In a robot's shoulder, this hub takes the torque from the thin cup of a strain wave gear to a steel plate on the outside. Heights are from the cup's clamping face.
- Cup: bore 26, bottom 6.8 thick, eight M5 on Ø40, with a 0.2 mm friction shim on its face
- Crossed roller bearing, bore 50, from 4 to 17; its inner ring is split and must be clamped endways
- A seal sleeve sits on the ring, from 17 to 26
- Torque plate: inner face at 26, 8 thick, pilot hole 24, six M6 and two 6 mm dowels evenly spread on Ø36, a second 0.2 mm friction shim under it
- Shims: friction 0.5; the M6 are class 12.9, about 14.4 kN each
- 333 N m at peak
- The cup's grease must be renewable from outside
- 400 a year

Friction should carry the torque, with the dowels in reserve. At the plate, 6 × 14.4 kN × 0.5 × 18 mm = 780 N m if the shim took the whole force. The sleeve takes part of it, since the plate must bend 0.03 mm to reach the shim; a rough plate sum puts this at 30 to 45 kN of the 86. With half on each, the shim holds 43 kN × 0.5 × 18 mm = 390 N m and the sleeve, at friction 0.12 and a radius of 27 mm, another 140. That makes 530 N m, 1.6 times the 333 peak. Preloads like these need strong threads, so the hub is turned from 42CrMo4 bar.

One 50 mm journal carries bearing and sleeve. A 58 mm flange at its foot backs the split ring. The outer face lies 0.23 mm below the sleeve's end, and the shim fills 0.2 of that, so the plate touches the sleeve first and clamps the ring.

The M5 come from one side and the M6 from the other, and with their drilled ends these holes are together deeper than the 25.6 mm between the hub's two clamping faces. The two circles are therefore turned 22.5° against each other. Short pilots, 25.97 and 23.97 mm, centre the cup and the plate.

A 4.2 mm hole runs through the middle into the cup and ends in an M5 thread for a plug, so grease goes in without taking the drive apart. The gear has no other opening, so as much old grease is first drawn out through this hole as new goes in; pumped in on top, it would be forced past the seals toward the motor and its brake. The dowel holes are reamed through the plate.

The model, in CadQuery:

```python
"""J2 output hub. The cup's clamping face, from which the brief counts its heights, lies at z = 37.8."""

import math
import cadquery as cq

EDGE = 0.3  # chamfer on turned edges
SLIP = 0.03  # play of a pilot
PITCH = {5: 0.8, 6: 1}

HUB_FLANGE = 4
FRICTION_SHIM = 0.2
GREASE_PLUG = (5, 8)  # the screw in the grease hole
BEARING_FIT, DOWEL_FIT = 0.008, 0.02  # k5 on a journal; a dowel's hole is reamed so much under
HUB_PINS, HUB_SCREWS = (22.5, 202.5), (67.5, 112.5, 157.5, 247.5, 292.5, 337.5)  # angles of what holds an output hub to its torque plate

boss_z, boss_t = 37.8, 6.8
boss_bore, boss_pcd, screw = 26, 40, 5
bearing_d, bearing_b = 50, 13  # crossed roller
seal_b = 7
pcd, thread, pilot_d, plate_t = 36, 6, 24, 8  # the torque plate's screws and pins in the hub: circle and size; its pilot, its thickness

bearing_z = boss_z + HUB_FLANGE
plate_z = bearing_z + bearing_b + seal_b + 2
seat = boss_z + FRICTION_SHIM
low, top = boss_z - boss_t + 1, plate_z + plate_t - 1

# The sleeve is ground to suit its bearing and stands proud of the hub's shim, so that the torque plate clamps the bearing's split ring.
hub_face = plate_z - FRICTION_SHIM - 0.03


def polar(d, angles):
    return [(d / 2 * math.cos(math.radians(a)), d / 2 * math.sin(math.radians(a))) for a in angles]


def tap_drill(d):
    return round(d - PITCH[d], 1)


def disc(d, z0, z1):
    return cq.Workplane("XY", origin=(0, 0, z0)).circle(d / 2).extrude(z1 - z0)


def tap(piece, face, d, depth, points):
    """Blind tapped holes, with the tap drill running on below the thread."""
    return (
        piece.copyWorkplane(face).pushPoints(points).hole(tap_drill(d), depth + 3 * PITCH[d])
        .copyWorkplane(face).pushPoints(points).hole(d, depth)
    )


cup = disc(boss_bore - SLIP, low, seat).faces("<Z").edges().chamfer(EDGE)
flange = disc(bearing_d + 8, seat, bearing_z).edges("%CIRCLE").chamfer(EDGE)
journal = disc(bearing_d + BEARING_FIT, bearing_z, hub_face).faces(">Z").edges().chamfer(EDGE)
pilot = disc(pilot_d - SLIP, hub_face, top).faces(">Z").edges().chamfer(EDGE)
piece = cup.union(flange).union(journal).union(pilot)

cup_side = cq.Workplane(cq.Plane(origin=(0, 0, seat), xDir=(1, 0, 0), normal=(0, 0, -1)))
plate_side = cq.Workplane("XY", origin=(0, 0, hub_face))
pilot_end = cq.Workplane("XY", origin=(0, 0, top))

piece = tap(piece, cup_side, screw, 2 * screw + 1.5, polar(boss_pcd, range(0, 360, 45)))
piece = tap(piece, plate_side, thread, 2 * thread + 2, polar(pcd, HUB_SCREWS))

# grease way into the cup
plug, length = GREASE_PLUG
piece = piece.copyWorkplane(pilot_end).pushPoints([(0, 0)]).hole(tap_drill(plug))
piece = piece.copyWorkplane(pilot_end).pushPoints([(0, 0)]).hole(plug, length + 2)

# Drilled and reamed through the torque plate, which is screwed on for this; both are marked as a pair.
piece = piece.copyWorkplane(plate_side).pushPoints(polar(pcd, HUB_PINS)).hole(thread - DOWEL_FIT, 13)

result = piece
```
